- Seals the piston that draws ink into a fountain pen.
- Datum: the front face of the rod's flange, ink side forward.
- Rod: flange 6 mm across. Ahead of it stands a 3.1 mm stem, 2.4 mm long, then a barb 4.6 mm across that tapers away and ends at 4.3.
- Reservoir: polished polycarbonate, 6.5 mm bore, with a 7 mm lead-in at the rear. Silicone grease is allowed.
- Stroke 31 mm. The piston's face runs up against a flat wall with a 3.4 mm hole, and a user may force it there with about 90 N.
- Drag: enough to stay where it is left, 6 N at most.
- Length ahead of the flange: up to 6 mm.
- Water-based ink, indoors; 10,000 a year.

EPDM stands up to water-based ink and to silicone grease, and is soft enough to stretch over the barb.

Two round lips seal rather than one long plug, as they touch on narrow bands and drag less. Each measures 6.9 mm across, so the 6.5 mm bore squeezes it 0.2 mm a side. They stand 3.5 mm apart, which keeps the piston square. Between them the body is 6.2 mm, clear of the bore. Drag is expected at 3 to 6 N and has to be tried.

The pocket copies the rod's head but is 0.1 mm smaller in diameter, so the rubber grips it and no ink gets behind. In front, 1.2 mm of rubber covers the barb and meets the wall: 90 N on a 6.2 mm face, less the 3.4 mm hole, is 4 MPa.

The whole seal is 5.5 mm long. It is compression moulded and parted at its back face, so no flash line crosses a lip.

CAD program (FreeCAD, mm):

```python
"""Piston seal. Z = 0 is the back of the rod's flange, so the datum, its front face, is at Z = -1; the ink side faces -Z."""

import FreeCAD as App
import Part
from FreeCAD import Vector

SEAL_D, SEAL_WAIST, SEAL_L, SEAL_TIGHT = 6.9, 6.2, 5.5, 0.1  # the lips run in silicone grease
FLANGE_T = 1
STEM_D = 3.1
STEM_L = 2.4
BARB_D = 4.6
BARB_L = 1.9


def rod_head(tight=0):
    """The barbed head that carries the piston seal, thinner by tight."""
    z, stem, barb = -FLANGE_T - STEM_L, STEM_D - tight, BARB_D - tight
    neck = Part.makeCylinder(stem / 2, STEM_L, Vector(0, 0, z))
    collar = Part.makeCylinder(barb / 2, BARB_L / 2, Vector(0, 0, z - BARB_L / 2))
    tip = Part.makeCone(stem / 2, barb / 2, BARB_L / 2, Vector(0, 0, z - BARB_L))
    return neck.multiFuse([collar, tip])


back, face = -FLANGE_T, -FLANGE_T - SEAL_L
seal = Part.makeCylinder(SEAL_WAIST / 2, SEAL_L, Vector(0, 0, face))
for z in (face + 1, back - 1):  # two round lips
    seal = seal.fuse(Part.makeTorus(SEAL_D / 2 - 0.7, 0.7, Vector(0, 0, z), Vector(0, 0, 1)))
seal = seal.cut(rod_head(SEAL_TIGHT))

result = seal
Part.show(result)
```
